- Sits between a small motor and the circuit board over it in a desk vacuum. It stops the motor's buzz from reaching the board and props the board when the user pushes the button above.
- Datum: the motor's flat back, z = 0, on the shaft's axis.
- Motor: a can of 24.4 mm with an edge radius of 0.6. A boss of 6.2 mm stands 0.6 high in the middle and must stay free.
- Board: flat underside at z = 2.8, with no pins within radius 10.
- Load: up to 30 N on the axis, of which the board's screws take part. The motor turns at 9,000 rpm.
- It is put on the motor before the board and must stay there.
- 50,000 a year.

The gap of 2.8 mm has to stay filled whatever the moulded parts around it measure, so a soft part with real squeeze is right. I use self-adhesive EVA foam, 4 mm thick. The board presses it down by 1.2 mm, or 30%, enough to keep contact if the gap grows by a few tenths.

It is a ring of 18 mm with a hole of 8. The hole clears the boss by 0.9 mm all round, and the outside stays well within the flat of the can and clear of the pins.

Its area is π/4 × (18² − 8²) = 204 mm². Even if the whole 30 N came through it, the foam would see only 0.15 N/mm².

Hole and rim are cut in one stroke of a steel-rule die. The adhesive face goes on the motor, so the board can still be lifted off.

The part in FreeCAD (millimetres):

```python
"""Motor pad."""

import FreeCAD as App
import Part
from FreeCAD import Vector

PAD_D, PAD_HOLE, PAD_T = 18, 8, 4

pad = Part.makeCylinder(PAD_D / 2, PAD_T)
pad = pad.cut(Part.makeCylinder(PAD_HOLE / 2, PAD_T))

result = pad
Part.show(result)
```
